- Closes either end of a dry electronics tube at 100 m depth (1.0 MPa), and carries an end cover.
- Datum: the tube's end face; minus is into the tube.
- Tube: 114 mm outside. Its mouth is 110.2 mm in bore to -7, then it narrows to a seat of 109 mm from -8.8 to -23. Two 3.4 mm holes face each other at -4.5.
- Cover: 124 mm across, with six M3 screws on 58 mm radius, and a flat sealing face at 49 mm radius. One cover must be clocked by a 3 mm pin on the same radius.
- Nuts inside the cover reach 43.6 mm radius and must pass.
- An internal tray hangs on four M3 studs at 47.5 mm radius.
- Angles, seen from outside and anticlockwise from one of the tube's holes: cover screws from 30° by 60°, pin at 120°, studs from 45° by 90°.
- It must come out by hand tools after months in salt water.
- 600 a year.

Pressure pushes the flange home with π x 54.5² x 1.0 = 9.3 kN. The shoulder takes this on the tube's end at about 18 MPa, which anodised 6061 bears easily. 600 a year are turned from tube; the holes and notches follow on the mill.

The bore is 88 mm, just past the nuts. Two grooves for 2.5 mm cord lie at -11.5 and -17, so one ring backs up the other, each squeezed by a fifth. In their grooves the rings are 110 mm across, so they pass the tube's mouth and its screw holes untouched.

The lock screws' threads are outside the seals and therefore wet. They are blind, with 2.5 mm of metal left before the bore. A face groove for 2 mm cord seals the cover, whose screws stand outside it and are wet too.

Stainless screws seize in wet aluminium threads, and a seized lock screw keeps the flange in. So the two lock screws and the six cover screws go in with marine anti-seize paste, which keeps the salt water out of the threads. It is a kind without copper or graphite, since these corrode aluminium in salt water. It is kept off the rings and the cover's sealing face, and renewed at every opening.

Suction and salt hold a flange fast, so two notches 2 mm deep behind the collar let a screwdriver twist it out. The same piece fits both ends; the pin's hole stays empty at one.

The model, in FreeCAD:

```python
"""Main flange. A screwdriver twisted in the two notches behind the collar draws it out; a pin in its face clocks the port cap."""

import math
import FreeCAD as App
import Part
from FreeCAD import Vector

MAIN_SEAT_R = 54.5
MOUTH, MOUTH_STEP, LOCK_Z, LOCK_TAP = 7, 0.6, 4.5, 6  # in the wider mouth of each tube two screws lock the flange
PRY_NOTCH, CAP_PIN_ANGLE, CAP_PIN_DEPTH = (24, 10, 2), 120, 6
COLLAR_R, COLLAR, SPIGOT, FLANGE_BORE_R, MAIN_BOLT_R, BOLTS = 62, 10, 22, 44, 58, 6
MAIN_GROOVES, MAIN_CORD, MAIN_FACE_RING_R = (11.5, 17), 2.5, 49
FACE_GROOVE = (2.7, 1.5)  # width and depth for a 2 mm cord
ROD_CIRCLE_R = 47.5
CORE = {2: 1.6, 2.5: 2.05, 3: 2.5, 4: 3.3, 5: 4.2, 6: 5, 8: 6.8}  # tap drills
Z = Vector(0, 0, 1)


def polar(r, angle):
    return r * math.cos(math.radians(angle)), r * math.sin(math.radians(angle))


def bolt_circle(r, count=BOLTS, first=90):
    return [polar(r, first + 360 * k / count) for k in range(count)]


def half_section(points, grooves=()):
    """The section of a round piece: (r, z) corners; grooves are (r0, r1, middle z, width)."""
    face = Part.Face(Part.makePolygon([Vector(r, 0, z) for r, z in [*points, points[0]]]))
    for r0, r1, z, width in grooves:
        low, high = z - width / 2, z + width / 2
        face = face.cut(half_section([(r0, low), (r1, low), (r1, high), (r0, high)])).Faces[0]
    return face


def drilled(at, along, d, depth, thread=0, thread_depth=0):
    """What a drill takes out, with its point, and the thread in its mouth."""
    start = -1  # clear of the surface, which may be round
    mouth = [(thread / 2, start), (thread / 2, thread_depth), (d / 2, thread_depth)] if thread else [(d / 2, start)]
    section = half_section([(0, start), *mouth, (d / 2, depth), (0, depth + 0.3 * d)])
    hole = section.revolve(Vector(0, 0, 0), Z, 360)
    hole.Placement = App.Placement(at, App.Rotation(Z, along))
    return hole


def tapped(at, along, thread, depth):
    return drilled(at, along, CORE[thread], depth + 1 + thread / 4, thread, depth)


def groove(bore_r, cord, z):
    """A piston groove for an O-ring that is squeezed by a fifth."""
    return bore_r - 0.8 * cord, bore_r + 1, z, round(1.35 * cord, 1)


def lock_holes(r, *levels):
    return [(Vector(s * r, 0, z), Vector(-s, 0, 0)) for z in levels for s in (1, -1)]


def flange_outside(bore_r, spigot, collar_r, collar):
    """From the spigot's tip; z = 0 is the shoulder that meets the tube."""
    r = bore_r - 0.1
    return [(r - 0.5, -spigot), (r, 1.5 - spigot), (r, -MOUTH - 1.3), (r + MOUTH_STEP, 0.5 - MOUTH), (r + MOUTH_STEP, 0), (collar_r - 0.4, 0), (collar_r, 0.4), (collar_r, collar - 0.4), (collar_r - 0.4, collar)]


def plain_bore(r, z0, z1, edge=0.5):
    return [(r + edge, z0), (r, z0 + edge), (r, z1 - edge), (r + edge, z1)]


def face_groove(r, z):
    return r - FACE_GROOVE[0] / 2, r + FACE_GROOVE[0] / 2, z, 2 * FACE_GROOVE[1]


def pry_notch(x):
    """A slot along y, from the shoulder into the collar."""
    length, width, depth = PRY_NOTCH
    r = width / 2
    h = length / 2 - r
    a, b, c, d = Vector(x - r, -h, 0), Vector(x + r, -h, 0), Vector(x + r, h, 0), Vector(x - r, h, 0)
    outline = Part.Wire([
        Part.Arc(a, Vector(x, -h - r, 0), b).toShape(),
        Part.LineSegment(b, c).toShape(),
        Part.Arc(c, Vector(x, h + r, 0), d).toShape(),
        Part.LineSegment(d, a).toShape(),
    ])
    return Part.Face(outline).extrude(Vector(0, 0, depth))


MAIN_FLANGE = flange_outside(MAIN_SEAT_R, SPIGOT, COLLAR_R, COLLAR)
MAIN_FLANGE_BORE = plain_bore(FLANGE_BORE_R, -SPIGOT, COLLAR)
MAIN_FLANGE_GROOVES = [groove(MAIN_SEAT_R, MAIN_CORD, -z) for z in MAIN_GROOVES]
MAIN_LOCKS = lock_holes(MAIN_FLANGE[4][0], -LOCK_Z)
PRY_X = MAIN_FLANGE[4][0] + 0.2 + PRY_NOTCH[1] / 2
CAP_PIN = polar(MAIN_BOLT_R, CAP_PIN_ANGLE)
RODS = bolt_circle(ROD_CIRCLE_R, 4, 45)

section = half_section(MAIN_FLANGE + MAIN_FLANGE_BORE[::-1], [*MAIN_FLANGE_GROOVES, face_groove(MAIN_FACE_RING_R, COLLAR)])
flange = section.revolve(Vector(0, 0, 0), Z, 360)
# The cover's and the lock screws' threads are wet: the screws go in with anti-seize paste
flange = flange.cut([tapped(Vector(x, y, COLLAR), -Z, 3, 7) for x, y in bolt_circle(MAIN_BOLT_R)])
flange = flange.cut([tapped(Vector(x, y, -SPIGOT), Z, 3, 7) for x, y in RODS])
flange = flange.cut([tapped(at, way, 3, LOCK_TAP) for at, way in MAIN_LOCKS])
flange = flange.cut(drilled(Vector(*CAP_PIN, COLLAR), -Z, 3, CAP_PIN_DEPTH + 1))
flange = flange.cut([pry_notch(s * PRY_X) for s in (-1, 1)])

result = flange
Part.show(result)
```
